Arm joint of a toy robot, between shoulder and hand. A child turns it about the shoulder's axis and it stays put. It should look like a ribbed hose. Datum: the shoulder collar's outer face, on that axis.

- Collar: ABS, flat to 20 mm across. Behind it a 9.75 mm bore runs 8.85 mm inwards; its mouth is chamfered by 0.6 mm.
- Behind the bore a coil spring, 10 mm inside and 6 mm long as fitted, pulls the joint inwards with 12 N. It bears on a washer, 12.7 x 3.8 x 0.8 mm, held by a 2.6 x 8 tapping screw.
- Hand: two halves close round the joint. Their wall is 1.8 mm thick with a square opening of 14.8 mm; inside there is room 25 mm across.
- The hand stands 30 to 35 degrees off the shoulder's axis and must not turn on the joint.
- Children carry the 320 g toy by the hand: 9.4 N, up to 50 mm out.
- 120,000 pieces a year.

The joint rubs on an ABS collar under 12 N each time the arm is moved. Acetal slides on ABS without squeaking or wearing fast, and it is tough enough to be the arm's structure, so one moulding does both.

The body is 19.6 mm across and bends 32 degrees, with four ribs between grooves 1.1 mm deep. A stem, 9.6 mm thick at its root and slightly tapered, passes through the bore and spring. It is 14.85 mm long, which sets the spring's 6 mm. A short spigot centres the washer round the screw's pilot hole.

Carrying load bends the stem's root: 9.4 N x 50 mm / 76 mm³ = 6 MPa. A 0.6 mm fillet there fits the collar's chamfer.

At the wrist a 14.6 mm square stops the hand turning and a 23 mm flange holds it on. Side cores hollow the thick body from both ends; the one at the root leaves a flat along the stem.

The part in build123d (millimetres):

```python
"""Ribbed elbow. Its x is the shoulder's axis, and it bends toward -z."""

import math
from build123d import *

WALL = 2.0  # outer shells
DRAFT = 1.0
PLAY = 0.15  # between a moulding and its seat
BOND = 0.05  # cement line
PILOT_D = 2.15
PILOT_DRAFT = 0.7
FOOT_LUG_T = 2.4
TRIM_T = 1.7
COLLAR_T = 2.4
ELBOW_D, ELBOW_BEND, ELBOW_RADIUS, ELBOW_RIBS, RIB_DEEP = 19.6, 32, 16, 4, 1.1
STEM_D, STEM_FILLET = 9.5, 0.6
WRIST_W = 14.6
WRIST_CORNER = 2.5
WRIST_FLANGE_D = 23
WRIST_FLANGE_T = 1.6
ELBOW_CORES = [(5.8, -6.9, 1.4, 3.4, 3, 25), (4.2, 4, 5.7, 0.8, 8.6, -16)]  # half width, low, high, corner, floor and mouth
ARM_SPRING_FITTED = 6
WASHER_HOLE = 3.8
WASHER_T = 0.8
MITTEN_WALL = 1.8
TRIM_ON = TRIM_T + BOND
ELBOW_ON = TRIM_ON + COLLAR_T
FOOT_LONG = WALL + 2 * PLAY + FOOT_LUG_T
STEM_LONG = ELBOW_ON + FOOT_LONG + ARM_SPRING_FITTED


def drawn(outline, z0, z1, draft=DRAFT):
    """The outline, standing from z0 to z1 and narrowing toward z1 by the draft."""
    with BuildPart() as prism:
        extrude(outline, abs(z1 - z0), dir=(0, 0, 1), taper=draft)
    solid = prism.part.solid()
    return (solid if z1 > z0 else solid.mirror(Plane.XY)).moved(Pos(0, 0, z0))


def oblong(x0, x1, y0, y1, corner=0):
    with BuildSketch() as outline:
        with Locations(((x0 + x1) / 2, (y0 + y1) / 2)):
            Rectangle(abs(x1 - x0), abs(y1 - y0))
        if corner:
            fillet(outline.vertices(), corner)
    return outline.sketch


def polygon(points):
    face = Face(Wire.make_polygon([(*p, 0) for p in points]))
    return face if face.normal_at().Z > 0 else Face(Wire.make_polygon([(*p, 0) for p in points[::-1]]))


def slab(x0, x1, y0, y1, z0, z1, draft=0.0, corner=0):
    return drawn(oblong(x0, x1, y0, y1, corner), z0, z1, draft)


def post(at, d, z0, z1, draft=0.0):
    """A round post of diameter d at z0, narrowing toward z1 by the draft."""
    plane, high = Plane((*at, z0), x_dir=(1, 0, 0), z_dir=(0, 0, z1 - z0)), abs(z1 - z0)
    if not draft:
        return Solid.make_cylinder(d / 2, high, plane)
    return Solid.make_cone(d / 2, d / 2 - high * math.tan(math.radians(draft)), high, plane)


def turned(points, smooth=False):
    """A solid about z from its outer profile (radius, z); smooth: one curve through the points."""
    with BuildPart() as solid:
        with BuildSketch(Plane.XZ):
            with BuildLine():
                (Spline if smooth else Polyline)(*points)
                Polyline(points[-1], (0, points[-1][1]), (0, points[0][1]), points[0])
            make_face()
        revolve(axis=Axis.Z)
    return solid.part.solid().rotate(Axis.Z, 90)


def pilot(at, z0, z1):
    """The hole in which a screw cuts its thread, from its mouth at z0."""
    return post(at, PILOT_D, z0, z1, PILOT_DRAFT)


def bent(angle):
    """The place on the elbow's centre line after this much of its bend; x runs along the arm."""
    return Pos(0, 0, -ELBOW_RADIUS) * Rot(0, angle, 0) * Pos(0, 0, ELBOW_RADIUS)


ALONG_X = Plane.YZ.location
WRIST_LONG = MITTEN_WALL + 0.4


def elbow_cores():
    """The hollows that side cores draw along the shoulder's axis: one from the wrist, and one over the stem from the root."""
    return [ALONG_X * slab(-half, half, low, high, floor, far, -DRAFT, corner) for half, low, high, corner, floor, far in ELBOW_CORES]


steps, half = 6 * ELBOW_RIBS, WRIST_W / 2
rings = [bent(ELBOW_BEND * k / steps) * ALONG_X * Wire.make_circle(ELBOW_D / 2 - RIB_DEEP * math.cos(math.pi * k / 6) ** 4) for k in range(steps + 1)]
square = [(half, half - WRIST_CORNER), (half - WRIST_CORNER, half - 0.06), (0, half), (WRIST_CORNER - half, half - 0.06), (-half, half - WRIST_CORNER)]
wrist, root = bent(ELBOW_BEND) * ALONG_X, (STEM_D + 0.1) / 2
with BuildPart() as stem:
    with BuildSketch(Plane.XZ) as profile:
        Polygon((0, 0.5), (0, -STEM_LONG), (root - STEM_LONG * math.tan(math.radians(PILOT_DRAFT)), -STEM_LONG), (root, 0), (root + 1, 0), (root + 1, 0.5), align=None)
        fillet(profile.vertices().sort_by_distance((root, 0, 0))[0], STEM_FILLET)
    revolve(axis=Axis.Z)
with BuildPart() as elbow:
    add(Solid.make_loft(rings))
    add(wrist * drawn(polygon([*square, *((-x, -y) for x, y in square)]), 0, WRIST_LONG, 0))
    add(wrist * turned([(half - 0.5, WRIST_LONG - 0.2), (WRIST_FLANGE_D / 2, WRIST_LONG + 0.1), (WRIST_FLANGE_D / 2, WRIST_LONG + WRIST_FLANGE_T)]))
    add(ALONG_X * stem.part)
    add(ALONG_X * post((0, 0), WASHER_HOLE - 0.1, -STEM_LONG, 0.3 - STEM_LONG - WASHER_T))  # centres the washer
    add([*elbow_cores(), ALONG_X * pilot((0, 0), -STEM_LONG - WASHER_T / 2 - 0.1, 2 * WALL)], mode=Mode.SUBTRACT)

result = elbow.part
```
